- Product: a honing guide, pushed to and fro on flat stones 50 to 75 mm wide with up to 50 N.
- This part: the roller that it runs on. It must track straight and not rock.
- Journal: stainless, Ø9.49. From the roller's middle, a Ø12 shoulder, 1.5 thick, has its face at -20.1; a Ø11.5 retaining ring has its face at 25.1 and is 0.64 thick. Neither may reach the stone.
- A Ø6.6 spring presses on the shoulder's outer side.
- Frame: inner faces at ±31.3; the roller moves 4 mm to the left with its journal in use. Around it there is room for a radius of 9.7 mm.
- At the lowest blade angle the frame reaches 7.6 mm below the roller's axis and must clear the stone.
- Environment: water, oil and grit, rinsed off after use.
- Number: 8,000 a year.

Grit will get in, so the roller is its own plain bearing, with nothing to seal. Free-cutting brass runs well on stainless with a drop of oil. The bore is reamed to 9.525 mm, which leaves 0.035 mm of play. It bears over 45 mm, so the pressure is only 50 / (9.5 × 45) = 0.12 MPa, and the play lets the roller skew by very little.

At 17.3 mm across, it holds the frame 1 mm off the stone at the lowest angle and still turns freely in its trough. The 53 mm length spans a 50 mm stone and leaves room for the 4 mm shift.

Both ends are recessed to 13 mm: 6.5 mm deep on the left for shoulder and spring, 1.5 mm on the right for the ring. Outside and bore are cut in one chucking, so they run true to each other. The rims are chamfered by 0.4 mm.

The model, in OpenSCAD:

```openscad
// Roller.

$fn = 96;

roller_d = 17.3;
roller_l = 53;
roller_bore = 25.4 * 3 / 8;
recess_d = 13;
recess_deep = 6.5;
recess_shallow = 1.5;
chamfer = 0.4;
eps = 0.01;

module body() {
    r = roller_d / 2;
    h = roller_l / 2;
    rotate_extrude()
        polygon([
            [0, -h],
            [r - chamfer, -h],
            [r, -h + chamfer],
            [r, h - chamfer],
            [r - chamfer, h],
            [0, h]
        ]);
}

difference() {
    body();

    cylinder(h = roller_l + 2 * eps, d = roller_bore, center = true);

    translate([0, 0, -roller_l / 2 - eps])
        cylinder(h = recess_deep + eps, d = recess_d);

    translate([0, 0, roller_l / 2 - recess_shallow])
        cylinder(h = recess_shallow + eps, d = recess_d);
}
```
